Two of these members, 20 a year, tie the ends of a scanner's rail frame together and fasten it to a steel stand. Taking mid-length as datum, the stand's 25 mm wide top supports the member from -154 to +176 mm and has M5 threads at -49 and +71, for cap screws with heads 8.5 mm across and 5 high, put in from above; on the outward side, a 3 mm plate at each end reaches out to 198 mm from the datum and is held by two M5 screws, 10 and 35 mm in from that edge, 10 mm above the stand. The plates must be able to shift lengthwise while the frame is squared, then hold against a 200 N push. The frame and its tool weigh 70 N, and hands pass the open ends.

The plates have to slide and then lock, so a slotted profile does the work of many drilled holes. I use a bought, anodised 20 x 20 mm length in 6063 with 6 mm slots. M5 slot nuts sit 10 mm above the stand, where the plate screws are. The member lies on the stand over most of its length, so bending doesn't govern.

It is sawn to 396 mm, flush with the plates' outer edges.

A cap screw head on top would bear on the thin slot lips. At -49 and +71 mm the upper slot is therefore opened to 9 mm, down to its floor 6.1 mm below the top. The head bears on the core and lies 1.1 mm under the surface, and a 5.5 mm hole goes on through.

The sawn ends stay bare and open to the hand, so their edges are chamfered 0.3 mm.

CAD program (build123d, mm):

```python
"""Cross member. Along z; y is up."""

from build123d import *

M5_CORE = 4.2
M5_CLEAR = 5.5
STAND_Y = 11
STAND_SCREW_PITCH, STAND_BORE_D = 120, 9  # screws from above, sunk in each cross member's upper slot
CELL = 20
SLOT_HALF = [(10.5, 3), (8.2, 3), (8.2, 5.6), (6.7, 5.6), (3.9, 2.8)]  # from the cell's centre: out, across
PROFILE_R, PROFILE_CORNER_R = 0.4, 1
SLOT_FLOOR = SLOT_HALF[-1][0]
CROSS_L = 396
END_BREAK = 0.3  # chamfer of the cross members' sawn ends, which lie open to the hand
BOTH = (-1, 1)
Y = Vector(0, 1, 0)


def rounded_outline(*corners):
    """A polygon from (x, y, corner radius)."""
    with BuildSketch() as outline:
        Polygon(*[corner[:2] for corner in corners], align=None)
        for x, y, radius in corners:
            if radius:
                fillet(outline.vertices().sort_by_distance((x, y, 0))[0], radius)
    return outline.sketch


def slot_section(closed=False):
    """A T-slot that opens toward +x; closed, it is the void behind a plain face."""
    half = SLOT_HALF[2:] if closed else SLOT_HALF
    return rounded_outline(*[(u, v, PROFILE_R) for u, v in half], *[(u, -v, PROFILE_R) for u, v in half[::-1]])


def cross_section():
    slot = slot_section()
    with BuildSketch() as section:
        RectangleRounded(CELL, CELL, PROFILE_CORNER_R)
        with PolarLocations(0, 4):
            add(slot, mode=Mode.SUBTRACT)
        Circle(M5_CORE / 2, mode=Mode.SUBTRACT)
    return section.sketch


STAND_SCREW_Y = [STAND_Y + s * STAND_SCREW_PITCH / 2 for s in BOTH]

section = cross_section()
with BuildPart() as member:
    extrude(section, CROSS_L / 2, both=True)
    chamfer(member.faces().filter_by(Axis.Z).edges(), END_BREAK)
    with Locations(*[Plane((0, CELL / 2, along), z_dir=Y) for along in STAND_SCREW_Y]):
        CounterBoreHole(M5_CLEAR / 2, STAND_BORE_D / 2, CELL / 2 - SLOT_FLOOR)

result = member.part
```
